Outer body of a motorised camera head. Origin: pan axis (z) crosses tilt axis (x); y runs front to back. It slides on toward -x, onto a frame face at x 35 with M4 threads at y ±45, z -81 and -23. Contents reach y ±53 and z +24, a control board y +55.5, and its bracket y +61.5 between z -91 and +1. A 62 mm neck on the pan axis rises to z -98; below z -105.5 it is 71 mm wide. A sheet cover closes the side at x -48, leaning in 9 degrees above z -41; M2.5 screws at y ±63.5, z -99.5 and 54.5 up the slope. At x 39.9, a 34 mm square plate, M2.5 at ±12.8, surrounds a 26 mm hub. A 30 x 48.6 panel sits at y -66, x 16.3, z -68, M2.5 at ±9.5, ±19; its connectors need 15 and 18 mm openings, 11.5 above and 9.5 below centre. Keys enter at z -41.5, y ±21.5 and z -39, y 0. Hand loads only. 400 a year.

The body is a box open on one side, with many small seats and no drive load. From solid it would start as 4.4 kg of aluminium, so I sand-cast it in A356, mouth down, and mill the faces that mate.

It is 137 mm deep and 136 high, with an arched top and 3.5 mm walls. Walls and ribs taper 1 degree from the mouth, which still leaves over 2 mm beside the board bracket. The core forms ribs in the corners for the cover's screws, a thick pad behind the panel and four pads that are faced to meet the frame at x 35. A round boss outside is faced to x 39.9 for the square plate. The top end of the panel's pad, a step of 2.6 mm, rises 1 degree toward the back too: left square, it would drag in the core box.

The floor has a notch 65 mm wide, open to the mouth, so the body slides past the neck with 1.5 mm on each side. Hub and keys get holes of 28 and 6 mm. The rim is milled in two planes to follow the leaning cover. Paint finishes it.

The part in CadQuery (millimetres):

```python
"""Shell. Here z = 0 lies 257 below the brief's origin, so the tilt axis is at z = TILT_Z; x and y are the brief's."""

from math import cos, radians, sin, tan
import cadquery as cq

TILT_Z = 257
PITCH = {2: 0.4, 2.5: 0.45, 3: 0.5, 4: 0.7, 5: 0.8, 6: 1}
CLEAR = {2: 2.2, 2.5: 2.7, 3: 3.4, 4: 4.5, 5: 5.5, 6: 6.6}
CSK = {2: 3.8, 2.5: 4.7, 4: 8.96, 5: 11.2}       # heads of ISO 7046 (M2, M2.5) and ISO 10642


def square(half_x, half_y, centre=(0, 0)):
    return [(centre[0] + a * half_x, centre[1] + b * half_y) for a, b in ((-1, -1), (1, -1), (1, 1), (-1, 1))]


SEAM = 0.3
LENS_SOCKET = (15, 1.5, 12.4, 5, 11, 12, 12)
CAMERA_SOCKET = (19, 1.5, 16, 6.3, 14, 13, 20)
NUT_ROOM = 4                                     # a window is this much wider than the thread
CHEEK_IN = 17.5
CHEEK_OUT = 25.5
CHEEK_SCREWS = [(-41.5, s * (CHEEK_IN + CHEEK_OUT) / 2) for s in (-1, 1)]
ADJUSTER_AT = (-39, 0)
DECK_UNDER = 159
RIM_X, SHELL_X, SHELL_HALF, SHELL_FLOOR, SHELL_EAVES, SHELL_TOP = -48, 39.5, 68.5, 152.5, 273, 288.5
SHELL_CORNER, SHELL_EDGE, DRAFT, KNEE_Z, LEAN = 7.5, 5, 1, 216, 9
SHELL_WALL, SHELL_FILLET, RIB_R, RIM_STOCK = 3.5, 2, 4, 2
COVER_Y = 63.5
COVER_LOW = 157.5
COVER_UP = 54.5
COVER_TAP = 10
KEY_HOLE = 6
NOTCH_W, HUB_HOLE, PAD_D = 65, 28, 13
SHELL_SCREWS = square(45, 29, (0, 205))
PANEL_AT, PANEL_W, PANEL_H, PANEL_R, PANEL_Y, PANEL_PAD = (16.3, 189), 30, 48.6, 5, -66, 4.5
PANEL_SCREWS = square(9.5, 19)
LENS_AT, CAMERA_AT = (0, 11.5), (0, -9.5)
FRAME_X = 35
STOCK = 1.5
DRAG_SCREWS = square(12.8, 12.8)
DRAG_SEAT_D, DRAG_X = 49, SHELL_X + 0.4          # a cast boss, faced to size from the pads that sit on the frame


def tapped(size, depth):
    """A hole from z = 0 downward, ended by the tip of its tap drill."""
    drill = size - PITCH[size]
    rows = [(0, 0), (size / 2, 0), (size / 2, -depth), (drill / 2, -depth), (0, -depth - drill / 2 / tan(radians(70)))]
    return cq.Workplane("XZ").polyline(rows).close().revolve(360, (0, 0, 0), (0, 1, 0)).val()


def facing_x(x, way=1):
    """The plane at x with its normal along +x or -x; its points are (y, z), or (z, y) for -x."""
    return cq.Workplane("YZ" if way > 0 else "ZY", origin=(x, 0, 0))


def facing_front(y):
    return cq.Workplane("XZ", origin=(0, y, 0))


def beyond(plane):
    """All that lies on the outer side of a plane."""
    return plane.rect(999, 999).extrude(99)


def arched(half, floor, eaves, top, corner):
    outline = (
        cq.Workplane("XY")
        .moveTo(half, eaves)
        .threePointArc((0, top), (-half, eaves))
        .lineTo(-half, floor)
        .lineTo(half, floor)
        .close()
    )
    return cq.Sketch().face(outline.val()).vertices().fillet(corner).reset()


def on_wall(points):
    """Takes points as (height from the tilt axis, y) and gives them as (y, z)."""
    return [(y, TILT_Z + x) for x, y in points]


SLOPE = cq.Workplane(cq.Plane(
    origin=(RIM_X, 0, KNEE_Z),
    xDir=(sin(radians(LEAN)), 0, cos(radians(LEAN))),
    normal=(-cos(radians(LEAN)), 0, sin(radians(LEAN))),
))   # its points are (up, y)
COVER_LOW_HOLES, COVER_UP_HOLES = [(COVER_LOW, s * COVER_Y) for s in (-1, 1)], [(COVER_UP, s * COVER_Y) for s in (-1, 1)]
MOUTH_X = RIM_X - RIM_STOCK
PANEL_HOLES = [(PANEL_AT[0] + x, PANEL_AT[1] + z) for x, z in PANEL_SCREWS]
SHELL_WINDOWS = [((PANEL_AT[0] + at[0], PANEL_AT[1] + at[1]), kind[4] + NUT_ROOM) for at, kind in ((LENS_AT, LENS_SOCKET), (CAMERA_AT, CAMERA_SOCKET))]
DRAG_HOLES = [(y, TILT_Z + z) for y, z in DRAG_SCREWS]
KEY_HOLES = on_wall(CHEEK_SCREWS + [ADJUSTER_AT])


def shell_outline(inset=0.0):
    return arched(SHELL_HALF - inset, SHELL_FLOOR + inset, SHELL_EAVES - 0.65 * inset, SHELL_TOP - inset, SHELL_CORNER - inset)


def drafted(outline, length):
    """The solid from an outline at MOUTH_X toward the back, narrowing by DRAFT."""
    start = outline.reset().faces().val().outerWire()
    end = start.offset2D(-length * tan(radians(DRAFT)), "intersection")[0].moved(cq.Location((0, 0, length)))
    solid = cq.Solid.makeLoft([start, end], True)
    return cq.Workplane(obj=solid.moved(facing_x(MOUTH_X).plane.location))


def shell_skin():
    skin = drafted(shell_outline(), SHELL_X - MOUTH_X).faces(">X").edges().fillet(SHELL_EDGE)
    boss = facing_x(SHELL_X).center(0, TILT_Z).circle(DRAG_SEAT_D / 2).extrude(DRAG_X - SHELL_X, taper=10)
    return skin.union(boss)


def shell_room():
    """The inside as the core forms it: a rib in each corner for the cover's screws, a pad behind the panel, four pads for the frame."""
    back = SHELL_X - SHELL_WALL
    rib_y, rib_low, rib_high = COVER_Y - RIB_R, COVER_LOW + RIB_R, KNEE_Z + COVER_UP - RIB_R - 1.5
    mouth = (
        shell_outline(SHELL_WALL)
        .push([(s * (rib_y + 15), z) for s in (-1, 1) for z in (rib_low - 15, rib_high + 15)])
        .rect(30, 30, mode="s")
        .reset()
        .vertices("not(<X or >X or <Y or >Y)")
        .fillet(1)
        .reset()
        .vertices("<X or >X or <Y or >Y")
        .fillet(4)
    )
    pad_top, draft = PANEL_AT[1] + PANEL_H / 2 + 2, radians(DRAFT)
    start, face = PANEL_AT[0] - PANEL_W / 2, PANEL_Y + PANEL_PAD
    # its top end rises toward the back, so that the core leaves its box
    pad_end = cq.Workplane(cq.Plane(origin=(0, 0, pad_top), xDir=(cos(draft), 0, sin(draft)), normal=(-sin(draft), 0, cos(draft))))
    pad = (
        cq.Workplane("XY", origin=(0, 0, SHELL_FLOOR))
        .polyline([(start - 10, -SHELL_HALF), (back + 1, -SHELL_HALF), (back + 1, face + 0.6), (start, face)])
        .close()
        .extrude(pad_top + 2 - SHELL_FLOOR)
        .cut(beyond(pad_end))
    )
    height = back - (FRAME_X - STOCK)
    frame_pad = cq.Solid.makeCone(PAD_D / 2, PAD_D / 2 - height * tan(radians(10)), height, cq.Vector(0, 0, 0), cq.Vector(0, 0, -1))
    return (
        drafted(mouth, back - MOUTH_X)
        .cut(pad)
        .faces(">X")
        .edges()
        .fillet(SHELL_FILLET)
        .copyWorkplane(facing_x(back))
        .pushPoints(SHELL_SCREWS)
        .cutEach(lambda loc: frame_pad.moved(loc), True)
    )


rim, seat, side, drag_seat = facing_x(RIM_X, -1), facing_front(PANEL_Y), facing_x(SHELL_X), facing_x(DRAG_X)
notch = (
    cq.Workplane("XY", origin=(RIM_X, 0, SHELL_FLOOR - 1))
    .slot2D(-2 * RIM_X + NOTCH_W, NOTCH_W)
    .extrude(DECK_UNDER - SHELL_FLOOR + 1)
)
panel = (
    seat.center(*PANEL_AT)
    .rect(PANEL_W + 2 * SEAM, PANEL_H + 2 * SEAM)
    .extrude(5)
    .edges("|Y")
    .fillet(PANEL_R + SEAM)
)
cover_hole = tapped(2.5, COVER_TAP)

shell = shell_skin().cut(shell_room()).cut(beyond(rim)).cut(beyond(SLOPE))
for plane, points in ((rim, COVER_LOW_HOLES), (SLOPE, COVER_UP_HOLES)):
    shell = shell.copyWorkplane(plane).pushPoints(points).cutEach(lambda loc: cover_hole.moved(loc), True)
shell = shell.copyWorkplane(facing_x(FRAME_X)).pushPoints(SHELL_SCREWS).hole(PAD_D + 2, 2 * STOCK)
shell = shell.cut(notch)   # for the neck
shell = shell.cut(panel)
for at, window in SHELL_WINDOWS:
    shell = shell.copyWorkplane(seat).pushPoints([at]).hole(window, 8)
shell = (
    shell.copyWorkplane(seat).pushPoints(PANEL_HOLES).hole(2.5, 7)
    .copyWorkplane(drag_seat).pushPoints([(0, TILT_Z)]).hole(HUB_HOLE, 6)
    .copyWorkplane(drag_seat).pushPoints(DRAG_HOLES).hole(2.5, 6)
    .copyWorkplane(side).pushPoints(KEY_HOLES).hole(KEY_HOLE, 6)
    .copyWorkplane(side).pushPoints(SHELL_SCREWS).cskHole(CLEAR[4], CSK[4], 90, 6)
)

result = shell
```
